The upper body of a waiter robot hangs on a welded steel frame, which is powder-coated when finished. Two of these parts, one on each side, tie its front and rear posts together at the top and carry the shoulders.

- Posts: upright square tubes of 19.05 mm with a wall of 2.1 mm, 105 mm apart from middle to middle. Their walls are closed at this height.
- Above: a steel plate 4.76 mm thick lies on the posts' ends and on this part.
- On the plate, 66 mm behind the front post's middle, the shoulder beam crosses. With a full tray the arms turn it forward, which gives each of these parts 15 N m, and 100 N downward.
- 600 a year.

The gap between the posts is 105 - 19.05 = 85.95 mm, and that is the length. The same square tube as the posts, 19.05 x 2.1 mm, meets them flush on both sides, so the welds run along plain edges and the shop saws one stock for both.

Strength is ample. Even if one section took the whole 15 N m and the 100 N bent it as a simple beam (100 x 86 / 4 = 2.2 N m), 17 N m over a section modulus of 540 mm³, at the vent hole, makes 31 MPa, of 235.

Both ends are welded against closed walls, which would seal the tube. Hot gas would then blow through the last of the weld. A hole of 5 mm in the middle of one wall lets it out. It faces down, because the plate covers the top.

The model, in build123d:

```python
"""Rail. Ties a front and a rear post under the shoulder beam.

Drawn along z, from the front post (z = 0) to the rear one; +y is down in the frame.
"""

import math
from build123d import *

SIDES = (-1, 1)  # left, right
TUBE = 19.05
TUBE_WALL = 2.1
TUBE_R = 3
POSTS = [(x, s * 55) for x in (60, 165) for s in SIDES]
RAIL = POSTS[2][0] - POSTS[0][0] - TUBE
BEAM_VENT = 5


def rod(d, start, way, length, taper=0):
    """A cylinder, or a cone that narrows by that angle a side."""
    plane = Plane(start, z_dir=way)
    return Solid.make_cone(d / 2, d / 2 - length * math.tan(math.radians(taper)), length, plane) if taper else Solid.make_cylinder(d / 2, length, plane)


def square_tube(size, length):
    with BuildPart() as tube:
        with BuildSketch():
            RectangleRounded(size, size, TUBE_R)
            RectangleRounded(size - 2 * TUBE_WALL, size - 2 * TUBE_WALL, TUBE_R - TUBE_WALL, mode=Mode.SUBTRACT)
        extrude(amount=length)
    return tube.part


with BuildPart() as rail:
    add(square_tube(TUBE, RAIL))
    add(rod(BEAM_VENT, (0, 0, RAIL / 2), (0, 1, 0), TUBE), mode=Mode.SUBTRACT)  # vent

result = rail.part
```
